A dry box holds the motors and electronics of an underwater robot. This part seals its lid.

- Groove in the box's flange: 4 mm wide and 2.25 mm deep. Its middle line is a rectangle of 235.8 x 80.8 mm with corners of 5.4 mm radius.
- The lid is flat over the groove, in 3 mm polycarbonate, and seats on the flange. Just inside the groove it rises into a hood 18 mm high, whose walls stiffen it between the screws and across the short ends, where the screws are 91 mm apart.
- Ten screws stand along the two long sides, 54 mm apart; the short ends have none.
- Water presses from outside with 0.3 bar in use and 0.5 bar in the test.
- Chlorinated pool water; the lid may be opened for repair.
- 30,000 a year.

The lid is thin and its screws are far apart, so the seal must close with little force. A round cord does that better than a flat strip, because it starts on a narrow line. I take 3 mm: seated, the lid squeezes it by 0.75 mm, or 25 %, which leaves something in hand where the lid bows. Its 7.1 mm² fills 79 % of the groove's 9 mm², so the rubber has room to spread.

EPDM stands chlorinated water, and 50 Shore A keeps the force on the lid low. The cord is pressed as an endless ring in the groove's own shape, so there is no glued joint to leak and it lies in the corners without being forced. The mould parts at the cord's mid-height, which puts the flash at its sides, clear of the faces that seal.

The part in FreeCAD (millimetres):

```python
"""Box gasket. An endless round cord of 50 Shore A, soft enough for the lid to squeeze it between its screws; it is drawn free."""

import FreeCAD as App
import Part
from FreeCAD import Vector

BOX_X = 117
BOX_Y = (5, 84)
GASKET = 3
GROOVE_AT = 0.9
GROOVE_R = 5.4


def groove_plan():
    """The middle line of the gasket's groove."""
    x, r = BOX_X + GROOVE_AT, GROOVE_R
    low, high = BOX_Y[0] - GROOVE_AT, BOX_Y[1] + GROOVE_AT
    up = Vector(0, 0, 1)
    return Part.Wire([
        Part.makeLine(Vector(-x + r, low, 0), Vector(x - r, low, 0)),
        Part.makeCircle(r, Vector(x - r, low + r, 0), up, 270, 360),
        Part.makeLine(Vector(x, low + r, 0), Vector(x, high - r, 0)),
        Part.makeCircle(r, Vector(x - r, high - r, 0), up, 0, 90),
        Part.makeLine(Vector(x - r, high, 0), Vector(-x + r, high, 0)),
        Part.makeCircle(r, Vector(-x + r, high - r, 0), up, 90, 180),
        Part.makeLine(Vector(-x, high - r, 0), Vector(-x, low + r, 0)),
        Part.makeCircle(r, Vector(-x + r, low + r, 0), up, 180, 270),
    ])


path = groove_plan()
start = Vector(-BOX_X - GROOVE_AT + GROOVE_R, BOX_Y[0] - GROOVE_AT, 0)
profile = Part.Wire([Part.makeCircle(GASKET / 2, start, Vector(1, 0, 0))])
gasket = path.makePipeShell([profile], True, False)

result = gasket
Part.show(result)
```
